- Ties the two long rails of a treadmill's base together and stops them from rolling.
- The rails are steel box sections 88.9 mm high, with corners rounded to 8 mm. Their inner faces are 679.2 mm apart.
- Three are needed along the base, 265, 815 and 1,295 mm from the rails' rear ends.
- Heights from the rails' underside: the returning run of the running belt passes at 48 mm. Nothing may hang below 0.
- Worst load: a 4.4 kN footfall reaches a rail 35 mm outboard of the point that carries it, so about 155 N m tries to roll the rail.
- Indoors, with sweat and damp cleaning. The base is painted after it is joined.
- 9,000 a year.

The moment bends this piece up and down, but there are only 48 mm of height under the belt. A box section lying flat suits that: 76.2 mm wide, 38.1 mm high, with a 3 mm wall. Set 0.25 mm above the rails' underside, it leaves about 10 mm to the belt. Standing on edge, the same section would hit it.

155 N m over a section modulus of about 7,900 mm³ is 20 MPa, so mild steel S235 is ample.

It is sawn square to 679.2 mm, drilled and MIG welded between the rails. The lower wall ends at the rails' rounded corners, where a gap opens from about 1.6 mm at the wall's inner face to 6 mm at its outer one; the weld there has to fill it. The welds close both ends, so two 6 mm holes in the lower wall, 230 mm either side of the middle, vent the hollow during welding and coating. Underneath, they are out of sight and drain. The whole frame is then powder coated.

CAD program (OpenSCAD, mm):

```openscad
// Cross member.
//
// x runs from rail to rail. The origin is the middle of the piece, 19.3 mm above the rails' underside.

$fn = 96;

SIDES = [1, -1];
RAIL = [50.8, 88.9, 4, 8];
RAIL_Y = 365;
RAIL_IN = RAIL_Y - RAIL[0] / 2;
CROSS = [76.2, 38.1, 3, 6];
CROSS_HOLE_Y = 230;
COVER_NUT_D = 6;

w = CROSS[0];
h = CROSS[1];
wall = CROSS[2];
r = CROSS[3];
length = 2 * RAIL_IN;

module rounded_rect(size, r) {
    offset(r = r)
        square([size[0] - 2 * r, size[1] - 2 * r], center = true);
}

module tube() {
    rotate([90, 0, 90])
        linear_extrude(height = length, center = true)
            difference() {
                rounded_rect([w, h], r);
                rounded_rect([w - 2 * wall, h - 2 * wall], r - wall);
            }
}

// vent and drain holes, through the bottom wall only; no nut goes in them
module holes() {
    for (s = SIDES)
        translate([s * CROSS_HOLE_Y, 0, -h / 2 - wall])
            cylinder(d = COVER_NUT_D, h = 3 * wall);
}

difference() {
    tube();
    holes();
}
```
